This is the front end of a small servo motor. It bolts to the machine and holds the front bearing. Heights are from the mounting face, positive toward the shaft end.

- Machine: 60 mm square mounting, 50 h7 pilot 3 mm high, four M5 screws on a 70 mm circle at the corners. Their 8.5 mm heads sit on the motor's side.
- Bearing: 22 mm outside, from -1.7 to -8.7, sliding, 136 N radial. A wave washer in front of it needs 1.2 mm.
- Shaft: 8 mm, turning.
- Frame: begins at -8.5, 60 mm square with relieved corners. Its bore is 54.05 mm and must be centred to the bearing. An O-ring lies round the bore.
- Four M3 bolts arrive from the frame at (26.2, -15.7) and its quarter turns, tips at -3.5.
- Potted coil ends: a ring 27.8 to 49.8 mm across, starting at -6. The stator steel starts at -11.
- 20,000 a year.

The part needs accurate seats on a shape full of pockets, so it is die-cast in A380 and turned from both sides.

The bearing seat is 22 mm across with its floor at -0.5, which leaves the washer its 1.2 mm. The boss round it is 26.6 mm outside, so it fits inside the ring of coil ends and has a 2.3 mm wall. A pocket round the boss clears the coils, and six ribs in it stop 0.7 mm short of them.

A 2 mm long lip of 54.05 mm centres the frame. The plate is 6 mm thick. Its corners have a 5.25 mm radius about the mounting holes, leaving up to 2.5 mm of metal round each 5.5 mm hole. Behind the plate the same radius is cut away, which clears the screw heads and leaves 1 mm for a blend at the root.

The M3 holes are tapped right through and give the bolts 5 mm of thread. They lie outside the O-ring, so they need no seal.

The part in build123d (millimetres):

```python
"""Flange."""

import functools
import math
from build123d import *

BODY = 60
LOBE = 39  # width of a side between two corner reliefs
LOBE_R = 2
PLATE_T = 6
FRAME_Z = -8.5  # joint of flange and frame
EDGE_R = 1
DRAFT = 1.5
CORE_DRAFT, ROOT_R = 4, 0.6
STOCK = 0.4  # on the machined faces of the castings
LEAD_IN = 0.3
EDGE_BREAK = 0.3  # on the mouths of the flange's holes
SPIGOT_D, SPIGOT_H = 49.99, 3
MOUNT_PCD, MOUNT_D = 70, 5.5
CORNER_R = 5.25  # of the flange's corners and of the reliefs behind them
RECESS_D, RECESS_H = 22, 1  # round the shaft
SHAFT_HOLE_D = 8.5
LOBE_SCREW = (26.2, 15.7)
CLEARANCE = {2: 2.4, 2.5: 2.9, 3: 3.4}
FRONT_BORE = 54
LIP_H = 2
FRAME_STRETCH = 0.05  # the shrunk-in stator opens the frame's front bore by this much
FRONT_LIP_D = FRONT_BORE + FRAME_STRETCH
FRONT_BEARING = REAR_BEARING = (8, 22, 7)  # 608
SEAT_FLOOR_Z, FRONT_BOSS_Z, FRONT_BOSS_D = -0.5, -9.5, 26.6
FLANGE_PARTING = -1.2
FLANGE_POCKET_D, FLANGE_FLOOR_D, FLANGE_FLOOR_Z = 51.6, 42, -2
RIB_T, FLANGE_RIBS, FLANGE_RIB_Z = 3, 6, -5.3
ON_BASE = (Align.CENTER, Align.CENTER, Align.MIN)
UNDER_TOP = (Align.CENTER, Align.CENTER, Align.MAX)


def polar(radius, angle):
    return radius * math.cos(math.radians(angle)), radius * math.sin(math.radians(angle))


def pinwheel(x, y):
    """A point and its copies at quarter turns."""
    return [(x, y), (-y, x), (-x, -y), (y, -x)]


def lean(height, angle):
    return height * math.tan(math.radians(angle))


COVER_SCREWS = pinwheel(*LOBE_SCREW)
TIE_BOLTS = pinwheel(LOBE_SCREW[0], -LOBE_SCREW[1])
MOUNT_HOLES = pinwheel(*polar(MOUNT_PCD / 2, 45))


def half_section(*points):
    """A closed outline of (radius, z) points, to be revolved."""
    with BuildSketch(Plane.XZ) as sketch:
        Polygon(*points, align=None)
    return sketch.sketch


def rounded_section(*points):
    """The same from (radius, z) or (radius, z, fillet) points."""
    with BuildSketch(Plane.XZ) as sketch:
        Polygon(*[p[:2] for p in points], align=None)
        for r, z, radius in [p for p in points if len(p) == 3]:
            fillet(sketch.vertices().sort_by_distance((r, z, 0))[0], radius)
    return sketch.sketch


def drafted(outline, z_from, z_to, angle):
    """An outline that lies at z_from, drawn to z_to with its sides leaning in."""
    with BuildPart() as prism:
        way = math.copysign(1, z_to - z_from)
        extrude(outline.moved(Location((0, 0, z_from))), amount=abs(z_to - z_from), dir=(0, 0, way))
        draft(prism.faces().sort_by(Axis.Z)[1:-1], Plane((0, 0, z_from), z_dir=(0, 0, way)), angle)
    return prism.part


def disc(diameter):
    with BuildSketch() as sketch:
        Circle(diameter / 2)
    return sketch.sketch


def oblong(length, width, radius=0, x=0, y=0):
    with BuildSketch() as sketch:
        with Locations((x, y)):
            RectangleRounded(length, width, radius) if radius else Rectangle(length, width)
    return sketch.sketch


def roots(part, *heights):
    """The round edges where registers and cores meet the flat faces at these heights."""
    flats = part.faces().filter_by(Axis.Z).filter_by(lambda face: any(abs(face.center().Z - z) < 0.01 for z in heights))
    return flats.edges().filter_by(GeomType.CIRCLE).filter_by(lambda edge: edge.is_closed and math.hypot(edge.arc_center.X, edge.arc_center.Y) < 0.01)


def lobed_outline():
    """The body's section: a square whose corners are relieved for the mounting screws."""
    with BuildSketch() as sketch:
        Rectangle(BODY, LOBE)
        Rectangle(LOBE, BODY)
        fillet(sketch.vertices().filter_by(lambda v: abs(abs(v.X) - abs(v.Y)) < 0.01), CORNER_R)
        fillet(sketch.vertices().filter_by(lambda v: abs(abs(v.X) + abs(v.Y) - (BODY + LOBE) / 2) < 0.01), LOBE_R)
    return sketch.sketch


def round_lip(diameter, z, way):
    """What the lathe takes off a joint face at z and off its lip of this diameter; way: +1 or -1, where the lip points."""
    r, end = diameter / 2, z + way * LIP_H
    return half_section((BODY, z), (r, z), (r, end - way * LEAD_IN), (r - LEAD_IN, end), (r - 4, end), (r - 4, end + way), (BODY, end + way))


@functools.cache
def flange_casting():
    lip_end, neck_end = FRAME_Z - LIP_H - STOCK, FRAME_Z - STOCK
    boss_r, pocket_r = FRONT_BOSS_D / 2, FLANGE_POCKET_D / 2
    cone_z = FLANGE_RIB_Z + 0.6
    with BuildPart() as pocket:  # room for the coil ends, between the bearing boss and the rim
        revolve(rounded_section((boss_r - lean(FRONT_BOSS_Z - lip_end, CORE_DRAFT), lip_end), (boss_r + lean(FLANGE_FLOOR_Z - FRONT_BOSS_Z, CORE_DRAFT), FLANGE_FLOOR_Z, 1.5), (FLANGE_FLOOR_D / 2, FLANGE_FLOOR_Z, 2),
                                (pocket_r - lean(cone_z - lip_end, CORE_DRAFT), cone_z, 2), (pocket_r, lip_end)), Axis.Z)
        with PolarLocations(0, FLANGE_RIBS):
            add(drafted(oblong(pocket_r - 8, RIB_T + 0.5, x=pocket_r / 2 + 7), FLANGE_FLOOR_Z + 0.5, FLANGE_RIB_Z, CORE_DRAFT), mode=Mode.SUBTRACT)
        flanks = pocket.faces().filter_by(GeomType.PLANE).filter_by(Axis.Z, reverse=True)
        fillet(flanks.edges().filter_by(lambda edge: edge.center().Z > FLANGE_RIB_Z + 0.01), ROOT_R)
    with BuildPart() as root:  # blend from the lobed neck into the plate
        add(drafted(lobed_outline(), FLANGE_PARTING, neck_end, DRAFT))
        with Locations((0, 0, -PLATE_T)):
            Box(2 * BODY, 2 * BODY, PLATE_T, align=ON_BASE)
        fillet(root.faces().filter_by(Axis.Z).sort_by(Axis.Z)[1].inner_wires()[0].edges(), EDGE_R)
        add(drafted(oblong(BODY - 2 * EDGE_R, BODY - 2 * EDGE_R, CORNER_R - EDGE_R), FLANGE_PARTING, neck_end, DRAFT), mode=Mode.INTERSECT)
    with BuildPart() as casting:
        add(drafted(oblong(BODY, BODY, CORNER_R), FLANGE_PARTING, STOCK, DRAFT))
        add(drafted(oblong(BODY, BODY, CORNER_R), FLANGE_PARTING, -PLATE_T, DRAFT))
        fillet(casting.edges().group_by(Axis.Z)[0] + casting.edges().group_by(Axis.Z)[-1], EDGE_R)
        add(drafted(lobed_outline(), FLANGE_PARTING, neck_end, DRAFT))
        add(root.part)
        add(drafted(disc(SPIGOT_D + 2.5 * STOCK), STOCK, SPIGOT_H + STOCK, 2 * DRAFT))
        add(drafted(disc(FRONT_BORE + 2.5 * STOCK), neck_end, lip_end, 2 * DRAFT))
        add(pocket.part, mode=Mode.SUBTRACT)
        with Locations((0, 0, FRONT_BOSS_Z - STOCK)):
            Cylinder(boss_r + 1, 2 * LIP_H, align=UNDER_TOP, mode=Mode.SUBTRACT)
        add(drafted(disc(FRONT_BEARING[1] - STOCK), FRONT_BOSS_Z - STOCK, SEAT_FLOOR_Z - STOCK, CORE_DRAFT * 0.8), mode=Mode.SUBTRACT)
        add(drafted(disc(RECESS_D), SPIGOT_H + STOCK, SPIGOT_H - RECESS_H, 15), mode=Mode.SUBTRACT)
        fillet(roots(casting, SPIGOT_H - RECESS_H, STOCK, SEAT_FLOOR_Z - STOCK, neck_end), ROOT_R)
        with Locations(*MOUNT_HOLES):  # cored, and drilled afterwards
            add(drafted(disc(MOUNT_D - STOCK), neck_end, STOCK, CORE_DRAFT * 0.8), mode=Mode.SUBTRACT)
        with Locations(*COVER_SCREWS):
            add(drafted(disc(CLEARANCE[3]), neck_end, -SPIGOT_H, CORE_DRAFT), mode=Mode.SUBTRACT)
    return casting.part


seat_r, spigot_r = FRONT_BEARING[1] / 2, SPIGOT_D / 2
with BuildPart() as flange:
    add(flange_casting())
    revolve(half_section((BODY, 0), (spigot_r, 0), (spigot_r, SPIGOT_H - LEAD_IN), (spigot_r - LEAD_IN, SPIGOT_H), (0, SPIGOT_H), (0, 2 * SPIGOT_H), (BODY, 2 * SPIGOT_H)), Axis.Z, mode=Mode.SUBTRACT)
    revolve(round_lip(FRONT_LIP_D, FRAME_Z, -1), Axis.Z, mode=Mode.SUBTRACT)
    revolve(half_section((0, SEAT_FLOOR_Z), (seat_r, SEAT_FLOOR_Z), (seat_r, FRONT_BOSS_Z + 0.5), (seat_r + 0.5, FRONT_BOSS_Z), (seat_r + 4, FRONT_BOSS_Z), (seat_r + 4, FRONT_BOSS_Z - 1), (0, FRONT_BOSS_Z - 1)), Axis.Z, mode=Mode.SUBTRACT)
    with Locations((0, 0, SPIGOT_H - RECESS_H)):
        CounterSinkHole(SHAFT_HOLE_D / 2, SHAFT_HOLE_D / 2 + EDGE_BREAK, counter_sink_angle=90)
    with Locations(*MOUNT_HOLES, *[Location((x, y, -PLATE_T), (180, 0, 0)) for x, y in MOUNT_HOLES]):
        CounterSinkHole(MOUNT_D / 2, MOUNT_D / 2 + EDGE_BREAK, PLATE_T, counter_sink_angle=90)
    with Locations(*TIE_BOLTS):
        CounterSinkHole(3 / 2, 3 / 2 + EDGE_BREAK, counter_sink_angle=90)

result = flange.part
```
